- Covers the computer housing of a small walking robot and carries its main switch.
- Datum: trunk centre line and middle hips; x right, y forward. Heights are from the housing's flat top.
- The top is 79.6 wide from y 34.3 to 87.7, then narrows to 63 at y 96.
- M3 inserts at (±33,41) and (±32,85).
- Snap-in rocker switch: opening 19.2 x 13, rim 21 x 15. Its snap wedges start 0.8 below the rim and are widest at 2.9. With its plugs it reaches 23.5 below the rim.
- Underneath: a heat sink at x −5 to 14, y 45 to 66, up to 28 below the top; a tall connector at x 22 to 27, up to 18 below.
- A thumb works the switch. Ten a year.

The housing's top is flat, so the lid is a flat plate, laser-cut from 5052 aluminium and tumbled to take off the burrs. At 1.5 mm it is stiff under a thumb, and its lower face meets the slope of the switch's snap wedges, which begin at 0.8 mm and are widest at 2.9 mm.

The outline repeats the housing's top edge, with 2 mm corner radii. Four 3.4 mm holes take the M3 screws.

The switch opening is centred at (6,64) with its long side fore and aft. That keeps the switch clear of the tall connector, which begins at x 22. Over the heat sink the plugs end 22 mm below the housing's top, since the rim stands 1.5 mm above it, and the fins are 28 mm below. About 6 mm of air remains.

The model, in FreeCAD:

```python
"""Front lid."""

import FreeCAD as App
import Part
from FreeCAD import Vector

M3_HOLE = 3.4
HOUSING_REAR = 34.3
LID_T = 1.5
LID_PLAN = [(39.8, HOUSING_REAR), (39.8, 87.7), (31.5, 96)]
LID_SCREWS = [(33, 41), (32, 85)]
SWITCH_AT = (6, 64)
SWITCH_CUT = (19.2, 13)


def mirrored(half):
    """Points on the right, then their twins on the left."""
    return [*half, *[(-x, y) for x, y in reversed(half)]]


points = [Vector(x, y, 0) for x, y in mirrored(LID_PLAN)]
outline = Part.Face(Part.makePolygon(points + points[:1]))
lid = outline.extrude(Vector(0, 0, LID_T))
corners = [e for e in lid.Edges if e.BoundBox.ZLength > LID_T / 2]
lid = lid.makeFillet(2, corners)

cuts = [
    Part.makeCylinder(M3_HOLE / 2, LID_T + 2, Vector(x, y, -1))
    for x, y in mirrored(LID_SCREWS)
]

# The switch stands with its long side along y
length, width = SWITCH_CUT
x, y = SWITCH_AT
cuts.append(
    Part.makeBox(width, length, LID_T + 2, Vector(x - width / 2, y - length / 2, -1))
)

result = lid.cut(cuts)
Part.show(result)
```
